Needed: the outdoor insulating shell of a 24 kV bushing, between an earthed flange below and a live ring above. Heights are from its lower end.

- The metal seats are 262 mm apart, with a 1 mm cushion at each end, 317 to 338 mm in diameter.
- O-rings 304 × 7 seal on both end faces; oil and gas inside at 2 bar.
- Spigots of 281 mm enter 9 mm at each end. Liners wound to suit take up the gap, so the bore may vary by 3%.
- Creepage at least 600 mm in rain and dust; clearance at least 220 mm.
- M16 nuts on a 425 mm circle, seated 35.5 mm below the lower end, must be reachable.
- Clamped with 65 to 76 kN; 3,150 N sideways acts 372 mm above the lower end.
- Yearly need: 300.

Porcelain resists weather and tracking, and it is strong in compression. Here it stays compressed along its length: the clamp gives at least 65,000 / 20,650 = 3.1 MPa, while the side load and the gas at 2 bar each take off no more than 0.8 MPa.

The shell is turned as clay, glazed and fired. Firing moves every size, so only the two end faces are ground, 260 mm apart. The wall is 21 mm round a 292 mm bore, with chamfered ends.

A plain 260 mm wall falls far short of 600 mm creepage. Three large sheds, 460 mm across, alternate with three small ones of 402 mm. The rounded path along them is about 750 mm. Their tops slope 21° to shed water, and their undersides rise 8° inward, so drops leave at the tip.

Roots have 5 mm radii and tips 3.5 mm. The lowest large shed is 69 mm up, about 100 mm above the face under the nuts.

The part in FreeCAD (millimetres):

```python
"""Air insulator."""

from math import radians, sin, tan

import FreeCAD as App
import Part
from FreeCAD import Vector

EDGE = 1.5  # chamfer of rims
SHELL_R = 167
SHELL_BORE_R = 146  # as fired; only the ends are ground
AIR_SHELL_H = 260
SHEDS = [(201, 46), (230, 69)]  # small and large: radius, height of the lowest tip
SHED_PAIRS, SHED_PITCH = 3, 67
SHED_TIP, SHED_TIP_R, SHED_ROOT_R = 7, 3.5, 5
SHED_SLOPE, SHED_UNDERSLOPE = 21, 8


def rim(r, z0, z1):
    """Section of a rim with both edges chamfered, from the bottom up."""
    return [(r - EDGE, z0), (r, z0 + EDGE), (r, z1 - EDGE), (r - EDGE, z1)]


def shell_wall(h):
    """Section of a porcelain's wall."""
    return [*rim(SHELL_R, 0, h), (SHELL_BORE_R + EDGE, h), (SHELL_BORE_R, h - EDGE), (SHELL_BORE_R, EDGE), (SHELL_BORE_R + EDGE, 0)]


def rounded_wire(corners):
    """Closed wire in the XZ plane from corners (x, z, fillet radius), the last one sharp."""
    points = [Vector(x, 0, z) for x, z, _ in corners]
    edges = []
    last = points[-1]
    for i, p in enumerate(points):
        radius = corners[i][2]
        if radius == 0:
            edges.append(Part.LineSegment(last, p).toShape())
            last = p
            continue
        back = (points[i - 1] - p).normalize()
        ahead = (points[i + 1] - p).normalize()
        half = back.getAngle(ahead) / 2
        start = p + back * (radius / tan(half))
        middle = p + (back + ahead).normalize() * (radius / sin(half) - radius)
        end = p + ahead * (radius / tan(half))
        edges.append(Part.LineSegment(last, start).toShape())
        edges.append(Part.Arc(start, middle, end).toShape())
        last = end
    return Part.Wire(edges)


# sheds from the bottom up
sheds = []
for k in range(SHED_PAIRS):
    for r, z in SHEDS:
        under, over = ((r - SHELL_R) * tan(radians(a)) for a in (SHED_UNDERSLOPE, SHED_SLOPE))
        z += k * SHED_PITCH
        sheds += [
            (SHELL_R, z + under, SHED_ROOT_R),
            (r, z, SHED_TIP_R),
            (r, z + SHED_TIP, SHED_TIP_R),
            (SHELL_R, z + SHED_TIP + over, SHED_ROOT_R),
        ]

# the sheds stand on the outer wall, between the two chamfers
wall = [(x, z, 0) for x, z in shell_wall(AIR_SHELL_H)]
section = Part.Face(rounded_wire(wall[:2] + sheds + wall[2:]))
shell = section.revolve(Vector(0, 0, 0), Vector(0, 0, 1), 360)

result = shell
Part.show(result)
```
